A drone's battery holds three soft pouch cells stacked flat in a hard plastic case. I need something between their front ends and the case's front wall, so that a hard landing doesn't drive the pouches' edges into plastic.

Take the case floor as datum. The stack stands on it, 60 mm wide and 27 high, and weighs 366 g. The gap from wall to cells is 1.7 mm at mid-height and 1.5 at the floor. The wall meets the floor in a cove of 0.8 mm radius. The part goes in before the cells, when only the lower 17 mm of the wall is there. The cells are then lowered past it, so it must stay on the wall by itself.

A landing at 51 m/s² presses the stack forward with 19 N. The pack works from 0 to 40 °C and is never opened again. We build 20,000 a year.

The pouches need a soft face with no hard edge, and the part must hold itself up while the cells go in. Self-adhesive foam sheet does both, and a steel-rule die cuts it in one stroke with no mould to pay for.

A thickness of 1.5 mm just fills the gap at the floor and leaves 0.2 at mid-height, so the cells go down without dragging the foam off the wall.

The pad is 56 × 25 mm, so it backs nearly the whole end of the stack. The 19 N spreads over 1,400 mm², about 14 kPa. Set 1 mm above the floor, it clears the cove and lies flat; it then ends 1 mm below the top of the stack and 2 mm inside each edge. Corners of 2 mm radius are less likely to lift than sharp ones.

The pad stands 9 mm above the wall that it sticks to. The lid brings the rest of the wall, and would catch on bare adhesive there and drag the foam down. A pad that ended with the wall would leave the top cell with no foam in front of it. So the sheet is bought with its liner slit, and the die is set to the slit. Only the pad's lower 15 mm is peeled, which ends 1 mm below the top of the wall; the upper 10 mm keeps its liner and lets the lid slide past. The wider strip of liner is the one to peel, and that end goes down.

The part in CadQuery (millimetres):

```python
"""Cell pad, drawn lying flat about its middle.

In the case x runs across, y up and z from the wall to the cells.
The adhesive face is z = 0, and the case floor is at y = -13.5.
The liner is slit across at y = 2.5: it is peeled below and stays on above.
"""

import cadquery as cq

CELL_PAD = (56, 25, 1.5)
corner = 2

result = (
    cq.Workplane("XY")
    .box(*CELL_PAD, centered=(True, True, False))
    .edges("|Z")
    .fillet(corner)
)
```
